- Needed: 300,000 a year, for the small gearboxes of a battery toy.
- It sits on the motor's shaft and drives the first wheel at a reduction of 3.2 to 1.
- Datum: the gearbox's base plate is z = 0. The plain steel shaft, 2 mm in diameter, ends at z = 6.8.
- The wheel has 32 teeth of module 0.5, 20 degree pressure angle and profile shift −0.25. It lies between z = 0.5 and 2.5, with its axis 10.5 mm from the shaft.
- Speed up to 13,000 rpm; torque up to 0.0013 N m, in both directions.
- Greased, indoors. It must not creep round on the shaft, though shaft and bore vary from piece to piece.

A reduction of 3.2 from 32 teeth fixes ten teeth. So few are undercut at 20 degrees, so I shift the profile by +0.25. That thickens the roots, and with the wheel's −0.25 the centre distance stays at 10.5 mm.

The tooth load is small: 0.0013 N m on a 2.5 mm pitch radius is 0.5 N. Wear and noise at 13,000 rpm matter more, so I choose acetal, moulded.

The grip on the shaft decides the rest. A plain tight bore would be loose or would split as sizes scatter. I make the bore 1.96 mm and let three small ribs stand into it, each reaching 0.1 mm inside the shaft's surface. The shaft crushes them as it is pressed in. About 1 mm of plastic remains between bore and tooth roots. The pinion is 4 mm long, twice the wheel's face, to give the ribs more length to hold.

CAD program (OpenSCAD, mm):

```openscad
// Motor pinion. Here z = 0 is its lower end, which stands 0.2 mm above the gearbox's base plate.

$fn = 96;
eps = 0.01;

MODULE = 0.5;
PINION_Z = 10;
SHIFT = 0.25;
BACKLASH = 0.08;
MOTOR_SHAFT = 2;
HEIGHT = 4;

O = [0, 0];

function polar(centre, radius, angle) = centre + radius * [cos(angle), sin(angle)];

// Points of the arc from a through b to c.
function arc(a, b, c, steps = 12) =
    let (
        u = b - a,
        v = c - a,
        centre = a + [v.y * (u * u) - u.y * (v * v), u.x * (v * v) - v.x * (u * u)] / (2 * cross(u, v)),
        p = a - centre,
        q = c - centre,
        start = atan2(p.y, p.x),
        sweep = atan2(cross(p, q), p * q)
    )
    [for (i = [0 : steps]) polar(centre, norm(p), start + sweep * i / steps)];

// Involute angle, in degrees, at radius r.
function involute(r, base) = let (a = acos(min(base / r, 1))) tan(a) * 180 / PI - a;

// Involute teeth of 20 degrees, each flank an arc; one tooth points along +x.
module gear_outline(teeth, shift = 0) {
    pitch = MODULE * teeth / 2;
    base = pitch * cos(20);
    root = pitch - (1.25 - shift) * MODULE;
    tip = pitch + (1 + min(shift, 0.1)) * MODULE;
    radii = [root, max(base, (root + tip) / 2), tip];

    // half the tooth's angle at each radius
    half = [for (r = radii)
        (PI / 2 + 2 * shift * tan(20) - BACKLASH / 2 / MODULE) / teeth * 180 / PI
            + involute(pitch, base) - involute(r, base)];

    polygon([
        for (k = [0 : teeth - 1])
            let (
                mid = 360 * k / teeth,
                rise = [for (i = [0 : 2]) polar(O, radii[i], mid - half[i])],
                fall = [for (i = [0 : 2]) polar(O, radii[i], mid + half[i])]
            )
            each concat(arc(rise[0], rise[1], rise[2]), arc(fall[2], fall[1], fall[0]))
    ]);
}

// the shaft crushes three ribs, which grip whatever the bore's scatter
module bore() {
    difference() {
        circle(r = MOTOR_SHAFT / 2 - 0.02);
        for (angle = [0, 120, 240])
            rotate(angle)
                translate([MOTOR_SHAFT / 2 + 0.2, 0])
                    circle(r = 0.3);
    }
}

module pinion() {
    difference() {
        linear_extrude(HEIGHT)
            gear_outline(PINION_Z, shift = SHIFT);
        translate([0, 0, -eps])
            linear_extrude(HEIGHT + 2 * eps)
                bore();
    }
}

pinion();
```
